Job: carry the index finger of a robot hand so that it can swing 10° to each side as well as bend 86°. Datum is the point where both axes cross; x runs across the hand, y to its back, z to the fingertip.

A cross-shaped block turns on a 2 mm dowel, 9 long, along y, which your part holds. The block is 5 wide, 5.7 over its thrust faces and reaches 2.8 below the axis; its edges along x are rounded to 0.9. Set screws in its side arms, at x = ±3.7, are tightened from below with a key, before your part goes on the frame.

The palm frame has its top edge at z = -8.5 and its back face at y = 4, with M2 threads at x = ±4, z = -13. Two 6.4 mm push rods run at x = ±6, y = -6. The bent finger straddles your part with a gap of 5.8 mm, and swings with the block.

Gripping presses the block towards the frame with 640 N at most. The finger's lead needs a tie point behind. Quantity: 300 a year.

Two arms, before and behind the block, hold the swing pin. They stand 5.8 mm apart, for 0.1 of side play, and are 1.6 thick. Each bears 320 / (1.6 × 2.01) = 100 MPa from the pin, so I mill the fork from hardened 17-4PH.

The crotch lies 3.6 mm below the axis. At 10° the block's corner comes down to 3.2, so it stays clear.

Below the eyes the fork narrows to a 3.2 mm waist. The bent finger's gap tilts with the swing: 5 mm below the axis its wall comes within 2.1 mm of the middle. A neck as wide as the 4.2 mm eyes would touch it.

The foot is a 2 mm angle on the frame's top edge, which takes the grip's force, with two countersunk M2 screws behind. Slots in it, 2.2 wide, let the key up to both set screws. A bridge with a 2.5 mm hole on the back takes the lead's tie.

The part in build123d (millimetres):

```python
"""Index fork."""

import math
from build123d import *

ADD, CUT, KEEP = Mode.ADD, Mode.SUBTRACT, Mode.INTERSECT
X, Y, Z = Vector(1, 0, 0), Vector(0, 1, 0), Vector(0, 0, 1)
SIDES = (-1, 1)
PIN = 2
M16 = 1.6
M2 = 2
M25 = 2.5
CLEAR = {M16: 1.8, M2: 2.2, M25: 2.7}
SUNK_HEAD = {M16: 3, M2: 4.5, M25: 5.6}  # ISO 7046 and ISO 10642
FINGER_W = 16
ACCESS_D = 2.2  # width of the slots for the set screws' key
SEAT_Z = -8.5
BRACKET_T = 2
BRACKET_BACK = 4
BRACKET_TAIL = -16.5
BRACKET_SCREW = (4, -13)
TIE_BRIDGE, TIE_Z, TIE_HOLE = (2, 3.6, 5), -9.5, 2.5  # on a bracket's back, for the finger's lead
FORK_Y = (2.9, 4.5)
FORK_R = 2.1
CROSS_Y = 2.8
FORK_WAIST = (1.6, -4)  # half width, from this height down: room for the bent finger's swing
CROSS_SCREW_X = 3.7


def outline(corners):
    """A polygon; a third number rounds that corner."""
    with BuildSketch(mode=Mode.PRIVATE) as sketch:
        points = [c[:2] for c in corners]
        turning = sum(a[0] * b[1] - a[1] * b[0] for a, b in zip(points, points[1:] + points[:1]))
        Polygon(*(points if turning > 0 else points[::-1]), align=None)
        for u, v, radius in (c for c in corners if len(c) == 3 and c[2]):
            fillet(sketch.vertices().sort_by_distance((u, v, 0))[0], radius)
    return sketch.sketch


def panel(u0, u1, v0, v1, low_r=0, high_r=0):
    """A rectangle, with a radius at its two low and its two high corners."""
    return outline([(u0, v0, low_r), (u1, v0, low_r), (u1, v1, high_r), (u0, v1, high_r)])


def belt(circles):
    """Tangents and arcs, anticlockwise round points (u, v) and circles (u, v, r); a negative r is hollow."""
    circles = [(Vector(*c[:2]), c[2] if len(c) == 3 else 0) for c in circles]
    runs = []
    for (a, ra), (b, rb) in zip(circles, circles[1:] + circles[:1]):
        heading = math.atan2((b - a).Y, (b - a).X) - math.asin((rb - ra) / (b - a).length)
        out = Vector(math.sin(heading), -math.cos(heading))
        runs.append((a + out * ra, b + out * rb))
    with BuildSketch(mode=Mode.PRIVATE) as sketch:
        with BuildLine():
            for (start, end), (onward, _) in zip(runs, runs[1:] + runs[:1]):
                Line(start, end)
                if (onward - end).length > 1e-6:
                    TangentArc(end, onward, tangent=end - start)
        make_face()
    return sketch.sketch


def disc(u, v, diameter):
    with BuildSketch(mode=Mode.PRIVATE) as sketch:
        with Locations((u, v)):
            Circle(diameter / 2)
    return sketch.sketch


def along_x(sketch, x0, x1, mode=ADD):
    """Extrudes a (y, z) sketch."""
    return extrude(Plane.YZ.offset(x0) * sketch, x1 - x0, dir=X, mode=mode)


def along_y(sketch, y0, y1, mode=ADD):
    """Extrudes an (x, z) sketch."""
    return extrude(Plane.XZ.offset(-y0) * sketch, y1 - y0, dir=Y, mode=mode)


def along_z(sketch, z0, z1, mode=ADD):
    """Extrudes an (x, y) sketch."""
    return extrude(Plane.XY.offset(z0) * sketch, z1 - z0, dir=Z, mode=mode)


def turned(profile, at=(0, 0, 0), way=Z, mode=ADD):
    """Revolves (radius, height) points about an axis."""
    revolve(Plane(at, z_dir=way).location * (Plane.XZ * outline(profile)), Axis(at, way), mode=mode)


def hole(at, way, diameter, depth):
    extrude(Plane(at, z_dir=way) * disc(0, 0, diameter), depth, dir=way, mode=CUT)


def countersunk(at, way, size, depth, threaded=False):
    head, shank = SUNK_HEAD[size] / 2, (size if threaded else CLEAR[size]) / 2
    turned([(0, -0.5), (head + 0.5, -0.5), (shank, head - shank), (shank, depth), (0, depth)], at, way, CUT)


def bracket_foot(half, front):
    """An angle that sits on the frame's top edge and is screwed to its back."""
    back, top = BRACKET_BACK + BRACKET_T, SEAT_Z + BRACKET_T
    along_x(outline([(front, SEAT_Z), (BRACKET_BACK, SEAT_Z), (BRACKET_BACK, BRACKET_TAIL), (back, BRACKET_TAIL), (back, top), (front, top)]), -half, half)
    for side in SIDES:
        countersunk((side * BRACKET_SCREW[0], back, BRACKET_SCREW[1]), -Y, M2, BRACKET_T)
    wide, high, long = TIE_BRIDGE
    along_y(panel(-wide / 2, wide / 2, TIE_Z - long / 2, TIE_Z + long / 2, 0.5, 0.5), back, back + high)
    hole((-wide, back + 0.15 + TIE_HOLE / 2, TIE_Z), X, TIE_HOLE, 2 * wide)


def both_sides(point):
    return [(side * point[0], point[1]) for side in SIDES]


(inner, outer), crotch, (waist, hip) = FORK_Y, -CROSS_Y - 0.8, FORK_WAIST
with BuildPart() as fork:
    along_x(outline([(-outer, FORK_R + 1), (-outer, crotch), (-0.5, SEAT_Z + 1), (outer, SEAT_Z + 1), (outer, FORK_R + 1), (inner, FORK_R + 1),
                     (inner, crotch, 1.1), (-inner, crotch, 1.1), (-inner, FORK_R + 1)]), -FORK_R - 1, FORK_R + 1)
    along_y(belt([(-waist, SEAT_Z), (waist, SEAT_Z), (waist, hip), (0, 0, FORK_R), (-waist, hip)]), -outer, outer, KEEP)
    bracket_foot(FINGER_W / 2 - 1, -0.5)
    hole((0, -FORK_Y[1], 0), Y, PIN, 2 * FORK_Y[1])
    for x, _ in both_sides((CROSS_SCREW_X, 0)):  # ways for the key of the cross's set screws
        along_z(panel(x - ACCESS_D / 2, x + ACCESS_D / 2, -1, ACCESS_D / 2), SEAT_Z, SEAT_Z + BRACKET_T, CUT)

result = fork.part
```
